Inside a combat robot, loose wires must not reach the spinning weapon motor or the rotor bay. One guard per robot does this, two a year. Datum: x left from the centre plane, y rearward from the foot of the hull's front face, z up from the arena floor.

- Mounts on the rear edge of an upright: y 46.5, x 13.5 to 21.5, M3 thread at x 17.5, z 43. It must not turn on that one screw.
- The motor is 35 mm in diameter, axis at y 68.4, z 25, spinning between x 5 and 30.
- Three 2 mm motor wires cross above it, toward the left, then turn forward past y 46.5 at x 25 to 32.
- The weapon's blade, x −3 to 3, sweeps back to y 44 at z 49.
- The motor's bracket passes forward at z 11 to 39, x −13.5 to 13.5, and shifts 1 mm either way in y.
- A belt runs at x −10.8 to −4.8.
- Top of the robot's base plate at z 4.5, deck at z 50.2 or higher, wire trough from x 35.

The load is only that of wires, but the shape has to thread round a bracket, a belt and a motor. Sintered PA12 makes screen, shelf and boss in one piece without tooling.

The screen is 1.5 mm thick and stands on the upright's rear edge, with its rear face 2.9 mm ahead of the motor, or 1.9 mm when the bracket is fully forward. A 28.8 mm high notch lets the 28 mm bracket through. Above the notch the screen stops at x −3, which leaves the belt 1.8 mm.

A shelf 25 mm wide and 1.2 mm thick runs 29 mm back over the motor, with 3.7 mm of air beneath it. A 2.1 mm lip at its end helps keep the wires on.

The screw sits on a boss 3 mm thick. A 26 mm rib lies 0.1 mm from the upright's outer face and stops the guard's foot from swinging to the right. The base plate, on which the screen's foot stands, stops it from swinging to the left.

The model, in CadQuery:

```python
"""Rotor guard. On the left upright's back edge: closes the weapon bay round the bracket, and keeps the wires off the motor's bell.
Drawn lying down: x is the brief's x, y is its height z, and z runs forward from the upright's rear edge, so that the brief's y is 46.5 - z"""

import cadquery as cq

GAP = 0.2  # basic clearance
BASE_Z, BASE_T = 3, 1.5
FLOOR_Z = BASE_Z + BASE_T
SHIELD_T = 1.2  # of shelf, lip and rib
BAY_X, UPRIGHT_T = 13.5, 8
UPRIGHT_X = BAY_X + UPRIGHT_T
UPRIGHT_BACK = 46.5
GUARD_T, GUARD_BOSS, GUARD_TOP, GUARD_SCREW_Z = 1.5, 3, 49.5, 43
SHELF_X, SHELF_Z, SHELF_END = (9.5, 34.5), 47.4, 75.5
MOTOR_Z = 25
BRACKET_T = 3
BRACKET_W = 28
CLEAR = {2: 2.4, 3: 3.4, 4: 4.5}
BUTTON_HEAD = {3: (5.7, 1.65), 4: (7.6, 2.2)}
RIB_X = BAY_X + UPRIGHT_T / 2

length = SHELF_END - UPRIGHT_BACK
guard = (
    cq.Workplane("XY")
    .polyline([(-BAY_X + GAP, FLOOR_Z), (SHELF_X[1], FLOOR_Z), (SHELF_X[1], SHELF_Z), (UPRIGHT_X, SHELF_Z), (UPRIGHT_X, GUARD_TOP), (-BRACKET_T, GUARD_TOP),
               (-BRACKET_T, MOTOR_Z), (-BAY_X + GAP, MOTOR_Z)])
    .close()
    .extrude(-GUARD_T)
    .moveTo(BAY_X + 2 * GAP - UPRIGHT_X, MOTOR_Z)
    .rect(2 * UPRIGHT_X, BRACKET_W + 4 * GAP)
    .cutBlind(-GUARD_T)
    .moveTo(RIB_X, GUARD_SCREW_Z)
    .circle(BUTTON_HEAD[3][0] / 2 + GAP)
    .extrude(-GUARD_BOSS)
    .moveTo(RIB_X, GUARD_SCREW_Z)
    .hole(CLEAR[3])
)

# lies along the upright, against turning
rib = cq.Workplane("XY", origin=(UPRIGHT_X + GAP / 2, MOTOR_Z - GAP, 0)).box(
    SHIELD_T, BRACKET_W - 2, SHIELD_T, centered=(False, True, False))

# carries the phase wires over the bell
shelf = cq.Workplane("XY", origin=(SHELF_X[0], SHELF_Z - SHIELD_T, -length)).box(
    SHELF_X[1] - SHELF_X[0], SHIELD_T, length, centered=False)
lip = cq.Workplane("XY", origin=(SHELF_X[0], SHELF_Z, -length)).box(
    SHELF_X[1] - SHELF_X[0], GUARD_TOP - SHELF_Z, SHIELD_T, centered=False)

result = guard.union(rib).union(shelf).union(lip)
```
